Each driven wheel of a ride-on concrete screed needs a centre that joins its hub to its rim. The hub is 64 mm in diameter and carries a 235 mm flange with clearance holes for eight M8 bolts on a 192 mm circle; the bolts go in from the flange side, and no spanner reaches behind. The rim is a steel band with a 525 mm bore, and the centre stands in the tyre's middle plane. It takes 4 kN of wheel load, 800 N m of braking torque and a 2 kN side force at the tread, 350 mm from the axle. The wheel runs in wet concrete, which must wash out from behind it. We need 400 a year.

The side force matters most: 2 kN at 350 mm bends the centre with 700 N m. A flat disc of 8 mm S355, laser-cut, takes this without a pressing tool. It is 524.8 mm across, so it drops into the rim with 0.1 mm all round for welding, and a 64.3 mm hole centres it on the hub.

The eight bolt holes are tapped M8 in the disc itself, because nuts couldn't be held from behind. The thread is one diameter deep.

Eight large drop-shaped windows and eight smaller ones let concrete wash through and save weight. Eight 14 mm holes lie between the drops, on a 320 mm circle. Outside the flange that circle is the weakest: about 560 of its 1,005 mm are metal. Braking shears it by only 800 N m / 0.16 m / (560 × 8 mm²) = 1.1 MPa. The windows start 124 mm from the centre, outside the flange's 117.5 mm, so the clamped area stays whole.

The model, in FreeCAD:

```python
"""Wheel disc. The tyre's middle plane is at z = 4, and the hub's flange lies on the face at z = 8."""

import math
import FreeCAD as App
import Part
from FreeCAD import Vector

SLIP = 0.3  # play of the laser-cut hole round the hub


def ring(radius, count, start=0):
    return [(radius * math.cos(a), radius * math.sin(a)) for a in (math.radians(start + 360 * k / count) for k in range(count))]


RIM_D = 533
RIM_T = 4
DISC_T = 8
WHEEL_BOLTS = ring(96, 8)
HUB = [(64, 74)]


def holes(points, d):
    return [Part.makeCylinder(d / 2, DISC_T, Vector(x, y, 0)) for x, y in points]


def arc(a, b, c):
    return Part.Arc(Vector(*a), Vector(*b), Vector(*c)).toShape()


def line(*points):
    return Part.makePolygon([Vector(*p) for p in points])


def window(parts):
    return Part.Face(Part.Wire(parts)).extrude(Vector(0, 0, DISC_T))


def polar(shape, count, start=0):
    return [shape.rotated(Vector(0, 0, 0), Vector(0, 0, 1), start + 360 * k / count) for k in range(count)]


drop = window([
    arc((190, -29), (222, 0), (190, 29)),
    line((190, 29), (134, 14)),
    arc((134, 14), (124, 0), (134, -14)),
    line((134, -14), (190, -29)),
])
bullet = window([
    line((215, 21), (248, 25), (248, -25), (215, -21)),
    arc((215, -21), (196, 0), (215, 21)),
])

disc = Part.makeCylinder(RIM_D / 2 - RIM_T - 0.1, DISC_T)
cuts = holes([(0, 0)], HUB[0][0] + SLIP)  # the hub centres it
cuts += holes(WHEEL_BOLTS, 8)  # tapped M8
cuts += holes(ring(160, 8, 22.5), 14)
cuts += polar(drop, 8)
cuts += polar(bullet, 8, 22.5)

result = disc.cut(cuts)
Part.show(result)
```
